Each wheel motor of a robot vacuum cleaner counts its turns with a ring magnet on the tail of its shaft. The magnet is brittle ferrite and cannot be pressed on. This piece carries it.

- Datum: the motor's rear face; distances run outward along the shaft.
- The shaft's tail is 2 mm in diameter and ends at 7.5 mm.
- The magnet is 14 mm across and 2.5 mm thick, with a bore of 5.06 mm. It must lie between 4.5 and 7.0 mm.
- A sensor board faces the magnet, its surface at 2.3 mm. Nothing that turns may touch it.
- Speed is up to 6,000 rpm in both directions. The magnet weighs 1.3 g, and there is no other load.
- The piece is fitted after the board is soldered on.
- Two per robot, 600,000 a year.

The load is tiny, so the task is to keep the press fit away from the ferrite. A moulded ABS sleeve gives a little under the press, where the magnet would crack.

Its bore is 1.97 mm, 0.03 mm under the shaft, and grips the tail directly. The outside is 5 mm, so the magnet slips on with 0.03 mm all round for glue. A flange 8 mm across and 1 mm thick sets the magnet's place along the shaft and gives the glue a flat face.

The sleeve passes the magnet by 0.7 mm toward the motor and still clears the sensor board by 1.5 mm. That end is chamfered 0.3 mm inside and out: inside to find the shaft, outside to let the magnet on.

CAD program (CadQuery, mm):

```python
"""Encoder hub. It takes the press on the motor's tail; the brittle magnet is glued on, against its flange.

z = 0 is the flange's face under the magnet, 7.0 from the motor's rear face; z points toward the motor.
"""

import cadquery as cq

PIN_GRIP = 0.03
PIN_D = 2
MAGNET = (5, 14, 2.5)

r, bore = MAGNET[0] / 2, (PIN_D - PIN_GRIP) / 2
hub = (
    cq.Workplane("XZ")
    .polyline([
        (bore, -1),
        (4, -1),
        (4, 0),
        (r, 0),
        (r, MAGNET[2] + 0.4),
        (r - 0.3, MAGNET[2] + 0.7),
        (bore + 0.3, MAGNET[2] + 0.7),
        (bore, MAGNET[2] + 0.4),
    ])
    .close()
    .revolve(360, (0, 0, 0), (0, 1, 0))
)

result = hub
```
